Under each corner of a rail-borne printing robot, two wheels run one behind the other between a pair of these parts, which hang from the frame and hold the axles. Measured from the axle centres, the frame tube's underside is 138 mm up and 120 mm wide, with corners rounded to 10 mm that leave 100 mm flat, and the rail's top is 100 mm down. The axles are 35 mm thick and 250 mm apart; the tube ends 220 mm beyond the point midway between them. Wheels and side rings fill 84 mm between the pair. The two wheels together carry up to 20 kN, which may fall on one of them, and the rail can push sideways with 4 kN. Eight go into each robot, 80 a year, for outdoor use.

Both axles sit in one plate, so their spacing comes from one part. It is cut from 12 mm S355 and welded under the tube; the 35 mm bores are machined in line through the welded pair. The pair is 108 mm wide over its outer faces, so the outer 4 mm of each plate lies under the tube's rounded corner; the gap there grows to 0.8 mm, which the outer weld fills.

The side push governs. At the weld, 4,000 N × 238 mm acts on two sections 420 mm long and 12 mm thick: 952,000 / 20,160 = 47 MPa. The upward load is mild: 10 kN on a 35 × 12 mm seat gives 24 MPa.

The plate widens from 340 mm at the bottom to 420 mm at the tube, which lengthens the weld and still ends 10 mm short of the tube's end. Its lower edge is 48 mm below the axles, 52 mm clear of the rail. The lower corners are rounded to 45 mm, and each bore has a lead-in for the axle.

The model, in OpenSCAD:

```openscad
// Wheel cheek, lying flat: x runs along the rail, y points up, and the origin is midway between the axle centres.

$fn = 192;
eps = 0.01;

LEAD_IN = 0.8;

SLEEPER_T = 12;
RUNNER = 100;
RAIL_H = 30;
RUNNER_TOP = SLEEPER_T + RUNNER;
FRAME_Z = 380;
WHEEL_D = 200;
WHEEL_BEARING = [35, 72, 17];
BOGIE_BASE = 250;
CHEEK_T = 12;
AXLE_Z = RUNNER_TOP + RAIL_H + WHEEL_D / 2;

top = FRAME_Z - AXLE_Z;
top_x = 210;
bottom = -48;
bottom_x = 170;
corner_r = 45;

// A round machined face: its diameter and the height cleared over it. A pilot has a lead-in.
module pilot_seat(d, height) {
    r = d / 2;
    rotate_extrude()
        polygon([
            [0, -eps],
            [r, -eps],
            [r, height - LEAD_IN],
            [r + LEAD_IN + eps, height + eps],
            [0, height + eps]
        ]);
}

module side() {
    // The lower corners are rounded, the upper ones are sharp.
    corner_angle = 180 - atan2(top - bottom, top_x - bottom_x);
    corner_x = bottom_x - corner_r / tan(corner_angle / 2);
    hull() {
        for (x = [-corner_x, corner_x])
            translate([x, bottom + corner_r])
                circle(r = corner_r);
        polygon([[0, 0], [top_x, top], [-top_x, top]]);
    }
}

module cheek() {
    difference() {
        linear_extrude(height = CHEEK_T)
            side();
        for (x = [-BOGIE_BASE / 2, BOGIE_BASE / 2])
            translate([x, 0, 0])
                pilot_seat(WHEEL_BEARING[0], CHEEK_T);
    }
}

cheek();
```
